Pupils change the tools of a desktop robot arm by hand, several times a lesson, and this part is the tool's half of the joint. It is screwed to a flat plate with M3 threads at x -2.5 and 10 mm on the centreline, and slides toward -x into a groove 17 mm wide at its floor, 5 mm deep, with 60 degree flanks, whose mouth at x 18 flares by 15 degrees over 4 mm; the plate spans x -14 to 18 and has its own end stop, and a spring ball of 2.5 mm stands 0.8 mm out of the groove's floor at x -9. It must catch when offered 2 mm to one side, hold against the stop without rattle, keep play along x below 0.5 mm either way at 110 mm in front of the joint and bear a 1.6 N m tipping load; 200 a year.

Repeated sliding by hand wears soft aluminium, so the slide is milled from 6061 and hard anodised.

It fills the groove with 0.05 mm of play on each side. On 60 degree flanks that allows 0.05 x 1.73 = 0.087 mm of lift. The straight flanks engage over 24 mm, so the tilt 110 mm ahead is 0.087 / 24 x 110 = 0.4 mm either way.

The nose tapers by 15 degrees over 4 mm, as the groove's mouth does. Each gives 1.07 mm, together just over the 2 mm asked. A 1.5 mm ramp under the nose presses the ball down as the slide enters.

The dimple for the ball lies at x -8.75, a quarter of a millimetre off the ball. The ball therefore bears on one slope and keeps pushing the tool onto its stop.

Both M3 screws are countersunk into the wide face, so nothing drags on the groove's floor. The sharp lower edges are cut back to narrow lands.

CAD program (build123d, mm):

```python
"""Dovetail slide. Its face on the tool plate is z = 0."""

import math
from build123d import *

M3_CLEAR = 3.4
M3_SINK = 6.8
COUPLING_TOP = 18
DOVETAIL_W, DOVETAIL_DEEP, DOVETAIL_ANGLE, DOVETAIL_PLAY = 17, 5, 60, 0.05
MOUTH_L = 4
MOUTH_ANGLE = 15
DETENT = (-9, 0)
DIMPLE, DIMPLE_D, SLIDE_RAMP = (DETENT[0] + 0.25, 0), 2.5, 1.5  # off the ball, which so draws the tool onto its stop
TOOL_PLATE_L = 35
TOOL_PLATE_T = 3
TOOL_PLATE_END = COUPLING_TOP + TOOL_PLATE_T - TOOL_PLATE_L
SLIDE_T, SLIDE_LAND = DOVETAIL_DEEP - 2 * DOVETAIL_PLAY, 0.7
SLIDE_W = DOVETAIL_W - 2 * DOVETAIL_PLAY * (1 + 2 / math.tan(math.radians(DOVETAIL_ANGLE)))
SLIDE_SCREWS = [(-2.5, 0), (10, 0)]
HANGING = (Align.CENTER, Align.CENTER, Align.MAX)


def bores(plane, points, d, depth):
    """Flat-ended holes, from the plane inward."""
    with Locations(plane), Locations(*points):
        Cylinder(d / 2, depth, align=HANGING, mode=Mode.SUBTRACT)


def countersinks(plane, points, d):
    with Locations(plane), Locations(*points):
        Cone(0, d / 2, d / 2, align=HANGING, mode=Mode.SUBTRACT)


def level(z):
    return Plane.XY.offset(z)


def underside(z):
    """Faces down; its y is the piece's -y."""
    return Plane((0, 0, z), x_dir=(1, 0, 0), z_dir=(0, 0, -1))


def outline(plane, points, corner=0):
    with BuildSketch(plane) as s:
        with BuildLine():
            Polyline(*points, close=True)
        make_face()
        if corner:
            fillet(s.vertices(), corner)
    return s.sketch


def dovetail(x, floor, depth, width):
    neck = width / 2 - depth / math.tan(math.radians(DOVETAIL_ANGLE))
    return outline(Plane.YZ.offset(x), [(-width / 2, floor), (width / 2, floor), (neck, floor + depth), (-neck, floor + depth)])


def flank(x, floor, y, inside):
    """A flank of the dovetail that slants outward along x by MOUTH_ANGLE from its foot at (x, y), with a strip of what lies inside or outside of it."""
    way, run = math.copysign(1, y), DOVETAIL_DEEP / math.tan(math.radians(DOVETAIL_ANGLE))
    foot, far = Plane((x, y, floor), x_dir=polar(1, way * (MOUTH_ANGLE - 90)), z_dir=polar(-way, way * MOUTH_ANGLE)), 2 * run if inside else -run
    with BuildPart() as p:
        extrude(outline(foot, [(0, 0), (run, DOVETAIL_DEEP), (far, DOVETAIL_DEEP), (far, 0)]), 2 * MOUTH_L, both=True)
    return p.part


def polar(r, degrees):
    return Vector(r, 0).rotate(Axis.Z, degrees)


with BuildPart() as p:
    extrude(dovetail(TOOL_PLATE_END, -SLIDE_T, SLIDE_T, SLIDE_W), COUPLING_TOP - TOOL_PLATE_END, dir=(1, 0, 0))
    Box(4 * TOOL_PLATE_L, SLIDE_W - SLIDE_LAND, 4 * SLIDE_T, mode=Mode.INTERSECT)
    for way in (1, -1):
        add(flank(TOOL_PLATE_END + MOUTH_L, -SLIDE_T, way * SLIDE_W / 2, inside=False), mode=Mode.SUBTRACT)
    ramp = [(TOOL_PLATE_END, -SLIDE_T), (TOOL_PLATE_END + SLIDE_RAMP, -SLIDE_T), (TOOL_PLATE_END, SLIDE_RAMP - SLIDE_T)]
    extrude(outline(Plane.XZ, ramp), SLIDE_W, both=True, mode=Mode.SUBTRACT)
    bores(level(0), SLIDE_SCREWS, M3_CLEAR, SLIDE_T)
    countersinks(underside(-SLIDE_T), SLIDE_SCREWS, M3_SINK)
    countersinks(underside(-SLIDE_T), [DIMPLE], DIMPLE_D)

result = p.part
```
